- A loose hand bar that an operator plugs into a lever to wind up a spring drive when the power is off. Between uses it hangs on the front cover.
- Lever: a plain round socket, 13 bore and 38 deep, its mouth 56 from the lever's pivot and pointing straight away from it.
- Each stroke needs up to 75 N m about the pivot, with no more than 250 N from the hand.
- Somebody will lean on it at the end of the stroke: 110 N m about the pivot, without a lasting bend.
- A push-on rubber grip covers the last 100.
- Two spring clips for 12 to 14 mm bar, 12 wide and 170 apart, hold it on a cover 610 wide.
- Dry indoor air; 1,000 a year.

The length comes from the hand. 75 N m at 250 N needs 300 mm from the pivot to the middle of the grip. A bar 400 long, bottomed in the socket 18 from the pivot, puts the grip's middle at 368, so the hand pushes with 204 N. It also leaves 300 of bare bar for the two clips.

The socket and clips suit 12.7 bright bar, with 0.3 of play so that it plugs in easily.

Strength decides the steel. 110 N m is 300 N at the grip, and 312 away at the socket's mouth that bends the bar with 93 N m. The section modulus is 201 mm³, so the stress is about 465 MPa. Mild steel would stay bent. I use 42CrMo4 bought already heat-treated, so the shop only saws it, faces the ends, chamfers them by 1 to find the socket, and zinc-plates it.

The model, in build123d:

```python
"""Charging bar."""

from build123d import *

HAND_BAR = (12.7, 400)


def outline(points, plane=Plane.XY):
    """A closed outline; a third number rounds that corner."""
    with BuildSketch(plane) as sketch:
        Polygon(*[p[:2] for p in points], align=None)
        for u, v, radius in (p for p in points if len(p) == 3):
            fillet(sketch.vertices().sort_by_distance((u, v, 0))[0], radius)
    return sketch.sketch


def section(points):
    """Half the section (radius, height) of a round piece."""
    return outline(points, Plane.XZ)


def steps(start, *lands, bore=0):
    """Half the section of a stepped piece; each land is (diameter, the height at which it ends)."""
    points = [(bore / 2, start)]
    for d, end in lands:
        points += [(d / 2, points[-1][1]), (d / 2, end)]
    return section(points + [(bore / 2, points[-1][1])])


with BuildPart() as part:
    revolve(steps(0, HAND_BAR))
    chamfer(part.edges().filter_by(GeomType.CIRCLE), 1)

result = part.part
```
